Each post of a robot's tray rack ends in a base on the deck. The post has a diameter of 28 mm and stands inside a steel sleeve of 38 mm outside diameter, both resting on this piece. From the post's axis, two M6 studs rise from the deck at (8, −48) and (−48, 8) mm, under washers 18 mm wide; the deck's edge is 44 mm away on the outer side. The base takes 800 N down and a tilting moment of 10 N m in any direction. All four corners of the deck need one, 1,200 a year, in a dry kitchen that is wiped down.

Both studs lie inward of the post, so the plate has to press on the deck outside it and reach in to the studs. It is 3 mm S235, laser cut, to which the steel sleeve can be welded before painting.

The outline extends 23 mm outward from the axis, 4 mm past the sleeve, which leaves a ledge for the weld. It runs 60 mm inward along both sides, 3 mm past the washers, and a slanting edge joins the two arms.

The hardest tilt is inward. The plate then pivots on its slanting edge, 17 mm beyond the line of the studs. They pull 10/0.017 = 590 N, about 295 N each. The whole 10 N m crosses the plate beside the sleeve, on a section 103 × 3 mm, which gives 65 MPa.

There is no hole under the post, so it stands on the plate. The shape is symmetrical about its diagonal, so one piece fits every corner.

The model, in build123d:

```python
"""Socket flange."""

from build123d import *

CLEAR = {3: 3.4, 4: 4.5, 5: 5.5, 6: 6.6, 8: 9, 12: 13}  # clearance holes; a tapped hole is drawn at its major diameter
SHEET = 3
SOCKET_BOLTS = [(8, -48), (-48, 8)]


def drill(places, d, depth=20):
    """Holes from each place down its own z."""
    with Locations(*places):
        Cylinder(d / 2, depth, align=(Align.CENTER, Align.CENTER, Align.MAX), mode=Mode.SUBTRACT)


with BuildPart() as flange:
    with BuildSketch() as outline:
        Polygon((23, -60), (23, 23), (-60, 23), (-60, -4), (-4, -60), align=None)
        fillet(outline.vertices().sort_by_distance((23, 23, 0))[0], 22)
        fillet([v for v in outline.vertices() if min(v.X, v.Y) < -59], 9)
    extrude(amount=SHEET)
    drill([Pos(x, y, SHEET) for x, y in SOCKET_BOLTS], CLEAR[6])

result = flange.part
```
